- Takes the motor's speed down and passes it on, in a micro servo. Datum: its pin's axis, top of the lower thrust washer at z = 0.
- Spins on a fixed, hardened Ø0.79 pin between two Ø2 washers with 4.3 mm between them; 0.1 end play.
- Driven by a 10-tooth pinion 3.3 mm away: module 0.15, 20°, shift +0.6, teeth z = -0.3 to 0.8. 
- Drives a 43-tooth wheel 4.05 mm away on the other side: module 0.15, 20°, shift -0.5, z = 0.7 to 1.2.
- A further wheel, Ø6.48, turns on that same second axis from z = 2.4 to 3.9.
- 4 mN m at stall, about 19,000 rpm, greased.
- Quantity: 10,000 a year.

Centre distances and module give 34 teeth for the wheel and 11 for the pinion. A hob would run into the wheel, because the driven gear starts only 0.2 above it. So both are moulded together in 16MnCr5 powder, sintered, sized in the bore and case-hardened to run on the hard pin.

The pinion's +0.5 shift leaves 0.31 of wall over the 0.8 bore. Its teeth stop at z = 1.35, just past the wheel they drive.

From there a plain hub reaches up to z = 4.2 and holds the gear between its washers, which also gives it a long bore against tilting. The hub is 1.42 across for two reasons. It lies inside the pinion's 1.425 root circle, so the mould draws. It also clears the upper wheel, whose tips come within 0.81 of this axis, by 0.10.

The part in FreeCAD (millimetres):

```python
"""Gear 1."""

import math

import FreeCAD as App
import Part
from FreeCAD import Vector

BOTTOM_H, MIDDLE_H, TOP_H = 5.3, 8.1, 4.4
ROOF = 0.5
FINE_LEAD_IN = 0.15                           # on both halves of a fit whose walls or pins have no room for more
WELL_DEPTH = 0.7
MODULE, PRESSURE_ANGLE = 0.15, 20             # backlash 0.02
WHEEL, WHEEL_SHIFT, WHEEL_THINNING, WHEEL_ROOT_ARC = 34, -0.60, 0.07, 0.3
PINION, PINION_ADDENDUM, PINION_DEDENDUM, PINION_SHIFT = 11, 0.95, 1.25, 0.50
GEAR_1_FACE, GEAR_2_FACE = 0.5, 0.5
PINION_THINNING, PINION_ROOT_ARC, WHEEL_DEDENDUM = 0.07, 0.15, 1.25
PIN_1_D = 0.8
END_PLAY = 0.1
WHEEL_GAP = 0.15
WASHER = (1.05, 2, 0.15)                      # bore, outside, thickness; a thinner or thicker one sets the end play
HUB_1_D = 1.42                                # thrust face, inside the pinion's root so that the mould draws
MIDDLE_Z = BOTTOM_H
TOP_Z = MIDDLE_Z + MIDDLE_H
CEILING_Z = TOP_Z + TOP_H - ROOF
DECK_Z = TOP_Z
WELL_Z = DECK_Z - WELL_DEPTH
GEAR_1_Z = WELL_Z + WASHER[2]
GEAR_2_Z = DECK_Z + WASHER[2]
GEAR_3_Z = GEAR_2_Z + GEAR_2_FACE + WHEEL_GAP
TOP_WASHER_Z = CEILING_Z - END_PLAY - WASHER[2]


def polar(radius, angle):
    return Vector(radius * math.cos(angle), radius * math.sin(angle), 0)


def involute_teeth(count, shift, addendum, dedendum, thinning, root_arc, first):
    """Spur teeth with round roots; first is the angle of one tooth."""
    module, angle = MODULE, math.radians(PRESSURE_ANGLE)
    pitch_r = module * count / 2
    base_r = pitch_r * math.cos(angle)
    tip_r, root_r = pitch_r + module * (addendum + shift), pitch_r - module * (dedendum - shift)
    foot_r = root_r + root_arc * module
    start_r = max(base_r, foot_r)
    thickness = module * (math.pi / 2 + 2 * shift * math.tan(angle) - thinning)

    def half(r):
        roll = math.acos(base_r / r)
        return thickness / (2 * pitch_r) + math.tan(angle) - angle - math.tan(roll) + roll

    flank = (start_r, (start_r + tip_r) / 2, tip_r)
    pitch = 2 * math.pi / count
    edges = []
    for k in range(count):
        at = first + pitch * k
        if start_r > foot_r:
            edges.append(Part.LineSegment(*[polar(r, at - half(start_r)) for r in (foot_r, start_r)]).toShape())
        edges.append(Part.Arc(*[polar(r, at - half(r)) for r in flank]).toShape())
        edges.append(Part.Arc(*[polar(tip_r, at + side * half(tip_r)) for side in (-1, 0, 1)]).toShape())
        edges.append(Part.Arc(*[polar(r, at + half(r)) for r in reversed(flank)]).toShape())
        if start_r > foot_r:
            edges.append(Part.LineSegment(*[polar(r, at + half(start_r)) for r in (start_r, foot_r)]).toShape())
        edges.append(Part.Arc(
            polar(foot_r, at + half(start_r)),
            polar(root_r, at + pitch / 2),
            polar(foot_r, at + pitch - half(start_r)),
        ).toShape())
    return Part.Face(Part.Wire(edges))


def pinion_teeth():
    """A tooth points along +x."""
    return involute_teeth(PINION, PINION_SHIFT, PINION_ADDENDUM, PINION_DEDENDUM, PINION_THINNING, PINION_ROOT_ARC, 0)


def wheel_teeth():
    """A gap points along -x."""
    return involute_teeth(WHEEL, WHEEL_SHIFT, 1, WHEEL_DEDENDUM, WHEEL_THINNING, WHEEL_ROOT_ARC, math.pi + math.pi / WHEEL)


height = TOP_WASHER_Z - GEAR_1_Z
hub_h = TOP_WASHER_Z - GEAR_3_Z
hub_z = height - hub_h

wheel = wheel_teeth().extrude(Vector(0, 0, GEAR_1_FACE))
pinion = pinion_teeth().translated(Vector(0, 0, GEAR_1_FACE)).extrude(Vector(0, 0, hub_z - GEAR_1_FACE))
hub = Part.makeCylinder(HUB_1_D / 2, hub_h, Vector(0, 0, hub_z))
part = wheel.fuse(pinion).fuse(hub).removeSplitter()

bore = Part.makeCylinder(PIN_1_D / 2, height + 2, Vector(0, 0, -1))
mouth = Part.makeCone(PIN_1_D / 2 + FINE_LEAD_IN, PIN_1_D / 2, FINE_LEAD_IN)
part = part.cut(bore).cut(mouth)

result = part
Part.show(result)
```
